Suspension lever on the left side of a tracked robot; 60 a year.

- Datum: the pivot's axis, with x forward and z up. The side facing the hull runs 2 mm off it.
- Pivot: two flanged bushes of 34 outside diameter, each entering 14 mm, with flanges of 42. Their flange seats are 29 mm apart.
- Wheel axle: at x 105, z −72, an M14 stud 15 mm long with a lock washer of 30.7. It seats 15 mm out from the hull-facing side.
- Spring strut: at x −60, z 84, its eye turns on a shoulder screw with an M10 thread 15 mm long. It seats in the same plane as the axle.
- The lever swings upward by 12° at the wheel.
- Up to 2,400 N on the wheel, whose middle is 68.5 mm out from the axle's seat; the strut then pushes with about 3,000 N.
- Stones, mud and water.

Three axes in fixed places, with sideways load from an overhung wheel, call for a solid lever. I mill it from S355 flat bar, with the bush seat and both threads cut in one set-up so that their axes stay parallel, and paint it.

- The lever is 15 thick, which gives both threads their full length. Only the hub rises to 29, to spread the bushes.
- The hub is 48 across, leaving a 7 mm wall round the 34 H7 bore.
- The wheel's arm tapers to a 20 mm radius at the axle. The overhung load twists and bends it with 2,400 × 0.076 = 182 N·m. Taken wholly as bending across the threaded hole, that is 182,000 / (26 × 15²/6) = 187 MPa, about half of yield.
- The strut's arm is slimmer, tapering to a radius of 12, and meets the hub in 11 mm fillets.

CAD program (FreeCAD, mm):

```python
"""Left bell crank, drawn as seen from the hull and turned 45° anticlockwise about the pivot from the brief's x and z.

Here z points to the hull: the side facing it is z = 0, and the hub rises to z = -29.
"""

import math
import FreeCAD as App
import Part
from FreeCAD import Vector


def polar(radius, angle, centre=(0, 0)):
    return centre[0] + radius * math.cos(math.radians(angle)), centre[1] + radius * math.sin(math.radians(angle))


def heading(a, b):
    return math.degrees(math.atan2(b[1] - a[1], b[0] - a[0]))


def turned(points, angle, to=(0, 0)):
    return [polar(math.hypot(*p), heading((0, 0), p) + angle, to) for p in points]


ARM_AXLE = (105, -72)
ARM_TIP = (-60, 84)
ARM_T = 15
BUSH_SEAT = 34
BOSS_R = 24
BOSS_L = 29
EYE_R = 20
CRANK_SLANT = -45


def wraps(wheels):
    """Where a band that runs anticlockwise round the wheels (x, y, radius) meets and leaves each, in degrees."""
    leaves = [heading(a, b) - math.degrees(math.acos((a[2] - b[2]) / math.dist(a[:2], b[:2]))) for a, b in zip(wheels, [*wheels[1:], wheels[0]])]
    return [(meets, meets + (leave - meets) % 360) for meets, leave in zip([leaves[-1], *leaves], leaves)]


def band(wheels):
    """The face inside a band round the wheels: a lever, a link, a belt."""
    arcs = [[Vector(*polar(w[2], angle, w), 0) for angle in (a, (a + b) / 2, b)] for w, (a, b) in zip(wheels, wraps(wheels))]
    edges = []
    for a, b in zip(arcs, [*arcs[1:], arcs[0]]):
        edges += [Part.Arc(*a).toShape(), Part.LineSegment(a[2], b[0]).toShape()]
    return Part.Face(Part.Wire(edges))


def boss(point, across, length):
    return Part.makeCylinder(across / 2, length, Vector(*point), Vector(0, 0, -1))


def make_bell_crank():
    axle, tip = turned([ARM_AXLE, ARM_TIP], -CRANK_SLANT)
    thickness = Vector(0, 0, -ARM_T)
    part = band([(0, 0, BOSS_R), (*axle, EYE_R)]).extrude(thickness)
    part = part.fuse(band([(0, 0, 15), (*tip, 12)]).extrude(thickness)).removeSplitter()
    # the upright edges where the tip's arm meets the hub
    corners = [e for e in part.Edges
               if -BOSS_R < e.CenterOfMass.x < -BOSS_R / 2 and abs(e.CenterOfMass.z + ARM_T / 2) < 1e-3]
    part = part.makeFillet(11, corners)
    part = part.fuse(boss((0, 0, 0), 2 * BOSS_R, BOSS_L)).removeSplitter()
    part = part.cut(boss((0, 0, 0), BUSH_SEAT, BOSS_L))  # H7
    part = part.cut(boss((*axle, 0), 14, ARM_T))  # M14
    part = part.cut(boss((*tip, 0), 10, ARM_T))  # M10
    return part


result = make_bell_crank()
Part.show(result)
```
